This part lets a rod clamp turn about the drill line while the drill string runs through its middle. It is welded to the clamp's steel lever at one end and turns 12° each way in a flanged bronze bush of 140 mm bore. From the flange's front face to the back of the bush's housing, which is bored to 156 mm, is 75 mm, and a KM26 lock nut, M130 × 2 and 21 mm high, closes the assembly there. Thread-locker secures the nut, in place of a tab washer and keyway. The largest thing to pass through is a 102 mm drill bit. A cylinder pulls on the lever with 19 kN or pushes with 31 kN, about 80 mm in front of the flange. Twenty-five a year are wanted, for wet and dusty work.

It is a hollow headed pin. A 112 mm bore gives the bit 5 mm all round, and the M130 nut limits the outside at the far end, so the wall is thin by need: 13.9 mm in the journal and 7 mm at the thread relief.

That is enough. The cylinder's 31 kN, about 85 mm from the housing, bends the journal with 2.6 kN·m, only 17 MPa. I therefore use S355, which welds readily to the lever; a harder alloy would need preheating for no gain.

The journal is 139.75 mm in diameter, for 0.25 mm of play. The shoulder for the nut stands 75.5 mm from the head, to leave 0.5 mm of end play. The nut alone can't keep to that: its face is 149 mm across and misses the edge of the housing's 156 mm bore by 3.5 mm all round. I therefore ask the designer of the clamp's assembly for a steel washer of 131 mm bore, 175 mm outside and 4 mm thick, between shoulder and nut. The pin's thread is 4 mm longer to suit, so that it fills the nut's whole 21 mm. The head, 160 mm in diameter and 10 mm thick, bears on the flange and gives the weld its edge. Turning from hollow bar saves boring out the middle.

CAD program (build123d, mm):

```python
"""Trunnion."""

import math
from build123d import *

PIN_PLAY = 0.25
EYE_PLAY = 0.5
KM26 = (130, 2, 175, 21)
WASHER_T = 4  # between shoulder and nut, whose own face is smaller than the housing's bore
STRING_HOLE = 112
TRUNNION_D = 140
TRUNNION_HEAD = (160, 10)
TRUNNION_L = 70
BUSH_FLANGE = 5
TRUNNION_GRIP = BUSH_FLANGE + TRUNNION_L + EYE_PLAY


def closed(turns):
    """A face from (start, middle, end) of each corner's arc, joined by straights."""
    edges = []
    for (start, middle, end), following in zip(turns, turns[1:] + turns[:1]):
        if (end - start).length > 1e-6:
            edges.append(Edge.make_three_point_arc(start, middle, end))
        if (following[0] - end).length > 1e-6:
            edges.append(Edge.make_line(end, following[0]))
    return Face(Wire(edges))


def polygon(*points):
    """An outline through corners (x, y), or (x, y, radius)."""
    turns = []
    for before, point, after in zip(points[-1:] + points[:-1], points, points[1:] + points[:1]):
        p, r = Vector(*point[:2]), point[2] if len(point) > 2 else 0
        a, b = (Vector(*before[:2]) - p).normalized(), (Vector(*after[:2]) - p).normalized()
        half = math.radians(a.get_angle(b)) / 2
        turns.append((p + a * (r / math.tan(half)), p + (a + b).normalized() * (r / math.sin(half) - r), p + b * (r / math.tan(half))) if r else (p, p, p))
    return closed(turns)


def disc(d, centre=(0, 0)):
    return Face(Wire.make_circle(d / 2, Plane((*centre, 0))))


THROUGH = 4000


def window(*outlines, on=Plane.XY):
    extrude([on.offset(-THROUGH) * o for o in outlines], amount=2 * THROUGH, dir=on.z_dir, mode=Mode.SUBTRACT)


def holes(d, *centres, on=Plane.XY):
    window(*(disc(d, c) for c in centres), on=on)


def turn(*profile, on=Plane.XY):
    """A turned body from its half section (diameter, z)."""
    revolve(on * (Plane.XZ * polygon(*((p[0] / 2, *p[1:]) for p in profile))), Axis(on.origin, on.z_dir))


def threaded_end(d, thread, z):
    """The half section of a pin's end, from its shoulder at z downward: relief, thread for a lock nut, chamfer."""
    size, pitch, _, nut = thread
    return [(d, z + 1), (d - 2, z), (size - 3 * pitch / 2 - 1, z), (size - 3 * pitch / 2 - 1, z - 2.65), (size, z - 2.65), (size, z - nut - 1), (size - 3, z - nut - 2.5), (0, z - nut - 2.5)]


def headed_pin(d, head, grip, thread):
    with BuildPart() as p:
        turn((0, 10), (head - 4, 10), (head, 8), (head, 0), (d, 0), *threaded_end(d, thread, -grip))
    return p.part


with BuildPart() as p:  # the string goes through it
    add(headed_pin(TRUNNION_D - PIN_PLAY, TRUNNION_HEAD[0], TRUNNION_GRIP, (*KM26[:3], KM26[3] + WASHER_T)))
    holes(STRING_HOLE, (0, 0))

result = p.part
```
